- A vacuum sweeper's roller turns under a hood. This piece closes the gap between the hood's front edge and the floor.
- Hood: front face flat, 330 mm long, nearly upright; lower edge 16 mm above the floor.
- Fixing: four M3 screws through 3.4 mm holes in that face, 90 mm apart about its middle and 7.5 mm above its lower edge; a steel strip 12 mm wide under their heads clamps the piece.
- It must let in litter 20 mm across and 10 mm high.
- It must keep out compact litter that would stick in the suction way, whose narrowest bore is 27.8 mm.
- The head is dragged over hard floors and bumps sills.
- Wet dirt and grit at times.
- 3,000 a year.

The flap has to give way at a sill and spring back, so it is natural rubber, 3 mm thick. It is a flat shape, so a steel-rule die cuts it.

It is 326 mm long and hangs 14 mm below the hood's edge, which leaves 2 mm to the floor. Six gates are cut into the lower edge, each 22 mm wide and 11 mm high. With the gap, each opening is 13 mm high and, with its upper corners rounded to 2 mm, √(20² + 11²) + 2 = 24.8 mm from corner to corner. What fits through flat therefore also fits the 27.8 mm bore, and bulkier litter is pushed ahead. How well 20 mm pieces find a gate is to be tested.

The gates' upper corners lie 3 mm below the hood's edge, where the rubber bends at every sill. Tears would start there at square corners, so these are rounded to 2 mm. The rounding begins 11 mm above the floor, so litter 10 mm high still passes.

The gates and the gap together open about 2,100 mm², against 607 mm² in the bore, so the flap does not throttle the air. Above the hood's edge 14 mm of rubber remains for clamping, with four 3.4 mm holes 90 mm apart.

The model, in CadQuery:

```python
"""Front flap. Its gates let in only what can pass the hose; larger litter is pushed ahead of it."""

import cadquery as cq

FLAP_L, FLAP_TOP, FLAP_SCREW_Z, FLAP_SCREWS = 326, 14, 7.5, (-135, -45, 45, 135)  # from the hood's edge
FLAP_T, FLAP_DROP = (3, 2), (14, 16)  # front flap and rear lip
FLAP_GATE, FLAP_GATES_X = (22, 11, 2), (30, 70, 110)  # the upper corners are rounded against tears; with the gap under the flap, 25 from corner to corner

# A rubber strip on the sweeper's hood, drawn from the hood's edge.
flap = (
    cq.Workplane("XY", origin=(0, -FLAP_DROP[0], 0))
    .box(FLAP_L, FLAP_DROP[0] + FLAP_TOP, FLAP_T[0], centered=(True, False, False))
    .edges("|Z")
    .fillet(1)
    .faces(">Z")
    .workplane(origin=(0, 0, 0))
    .pushPoints([(x, FLAP_SCREW_Z) for x in FLAP_SCREWS])
    .hole(3.4)
)

w, h, r = FLAP_GATE
low, high = -FLAP_DROP[0] - 1, h - FLAP_DROP[0]

gates = (
    cq.Workplane("XY")
    .pushPoints([(side * at, (low + high) / 2) for side in (1, -1) for at in FLAP_GATES_X])
    .rect(w, high - low)
    .extrude(FLAP_T[0])
    .edges("|Z and >Y")
    .fillet(r)
)

result = flap.cut(gates)
```
